This is one side wall of a welded box column that guides a lifting boom. Measure from the column foot's top face and the front plate's rear face, on both of which the wall is welded. The column's rear face lies at 481 mm. A lid fits between the walls and ends 3,806.5 mm up; a cutter faces it after welding and must not touch the wall. Cables pass through grommets for 70 mm holes, 361 mm back at 176.5 mm height and 131 mm back at 1,936.5 mm; a spare way is wanted 241 mm back at 706.5 mm. The boom bends the column with 7.5 kN m, and shelves with 135 kg of equipment are welded to the outside. 20 a year.

The wall is a web between the column's front and back plates, and it also has to take shelf arms welded straight onto it. I cut it by laser from 12 mm S355, 481 mm wide.

Strength is not the limit. If this wall alone took the whole 7.5 kN m, its stress would be 7.5 × 10⁶ / (12 × 481² / 6) = 16 MPa. The thickness serves stiffness and gives the shelf welds solid metal.

It is 3,804.5 mm long, so the lid stands 2 mm proud and can be faced clear of the wall's end.

The three 70 mm holes are cut with the outline. The outline's edges are broken by 0.4 mm. The holes' edges are drawn sharp, and must be broken by 0.4 mm on both faces too before grommets or cables go in. At 171 kg the wall needs a crane to set it in place for welding.

CAD program (FreeCAD, mm):

```python
"""Column right wall, drawn lying flat: x runs back, with the front plate's rear face at x = 79; y runs up from the foot's top face; z points out of the column."""

import FreeCAD as App
import Part
from FreeCAD import Vector

Z = Vector(0, 0, 1)
BREAK = 0.4  # on the plates' cut edges that a hand meets
PLATE = 24.5
RAIL_Z = 360
TRACK_RAIL_TOP = 70
LIFT_CHAIN_Y = 210
DECK_Z = RAIL_Z + TRACK_RAIL_TOP
FRAME = (80, 120, 8, 12)
FRAME_Z = DECK_Z + PLATE
TABLE_Z = FRAME_Z + FRAME[1]
FOOT_Z = TABLE_Z + PLATE
COLUMN_Z = FOOT_Z + PLATE
CAP_Z = 4430
COLUMN_H = CAP_Z - COLUMN_Z - 2  # the lid stands proud of the walls, and is faced square to the rail seats
COLUMN_BACK = 560
COLUMN_WALL = 12
FACE_Y = 59
FACE_T = 20
WALL_PORTS = [(320, 1330), (LIFT_CHAIN_Y, 2560), (440, 800)]
PORT_D = 70


def oblong(x0, x1, y0, y1):
    return [(x0, y0), (x1, y0), (x1, y1), (x0, y1)]


def slab(outline, thick):
    points = [Vector(x, y, 0) for x, y in outline]
    return Part.Face(Part.makePolygon(points + points[:1])).extrude(Z * thick)


def dressed(outline, thick):
    """A plate whose outline is broken on both faces."""
    plate = slab(outline, thick)
    edges = [e for e in plate.Edges if abs(e.CenterOfMass.z - thick / 2) > thick / 4]
    return plate.makeChamfer(BREAK, edges)


def drill(shape, points, way, d, depth):
    """Holes in a face that looks along way."""
    return shape.cut([Part.makeCylinder(d / 2, depth, Vector(*p), -way) for p in points])


wall = dressed(oblong(FACE_Y + FACE_T, COLUMN_BACK, 0, COLUMN_H), COLUMN_WALL)
wall = drill(wall, [(y, z - COLUMN_Z, COLUMN_WALL) for y, z in WALL_PORTS], Z, PORT_D, COLUMN_WALL)

result = wall
Part.show(result)
```
